Older add-on modules of a brick toy draw 3.7 V, some 0.25 A, from two bare terminals on its battery block. Each terminal stands on a circuit board 0.8 mm thick, over a plated hole of 2.2 mm, and passes through a 5.0 mm hole in the cover. Its top must lie 11.1 mm above the board and look and fit like a stud, 4.8 mm across, since bricks with 4.8 mm square sockets are pressed over it. Pushing a brick on must not harm the board joint, nor must pulling it off. Fingers touch it daily, so it must stay bright. Make 60,000 a year.

A round part with a shoulder is quick to turn from bar in one chucking. Free-cutting brass C360 suits that, conducts well and takes solder, but it holds about 3% lead. Metal that a child can touch may hold no more than 0.01% in the United States, and plating doesn't count as a barrier. So the bar is tellurium copper C14500, certified below 0.01% lead, which turns nearly as freely, conducts better and takes solder too. Nickel plating keeps it bright under fingers.

The 4.8 mm body stands on the board with its full shoulder, so a brick pushed on presses on the laminate and not on the solder. A stem 2 mm across and 1.8 mm long passes through the hole and stands out 1 mm below for soldering. At 4.8 mm the body only just touches the walls of a brick's socket, so pulling a brick off puts little load on the joint.

The top edge has a 0.3 mm chamfer to lead bricks on. Below a cap of 1.6 mm runs a neck 1 mm long and 4.2 mm across. The body clears the cover by 0.1 mm all round.

The part in FreeCAD (millimetres):

```python
"""Post, of nickel-plated tellurium copper C14500 with less than 0.01% lead. Its shoulder, on z = 0, stands on the board."""

import FreeCAD as App
import Part
from FreeCAD import Vector

PLATE = 3.2
BRICK = 3 * PLATE
STUD_H = 1.7
MODULE_H = 2 * BRICK
PCB = 0.8
POST_D, POST_STEM_D, POST_STEM, POST_NECK_D, POST_NECK, POST_CAP, POST_EDGE = 4.8, 2, 1.8, 4.2, 1, 1.6, 0.3
MAIN_PCB_Z = 9
MAIN_PCB_TOP = MAIN_PCB_Z + PCB
POST_L = MODULE_H + STUD_H - MAIN_PCB_TOP

r, stem, neck = POST_D / 2, POST_STEM_D / 2, POST_L - POST_CAP
points = [(0, -POST_STEM), (stem, -POST_STEM), (stem, 0), (r, 0), (r, neck - POST_NECK), (POST_NECK_D / 2, neck - POST_NECK), (POST_NECK_D / 2, neck), (r, neck),
          (r, POST_L - POST_EDGE), (r - POST_EDGE, POST_L), (0, POST_L)]
profile = Part.Face(Part.makePolygon([Vector(x, 0, z) for x, z in points + points[:1]]))
post = profile.revolve(Vector(0, 0, 0), Vector(0, 0, 1), 360)

result = post
Part.show(result)
```
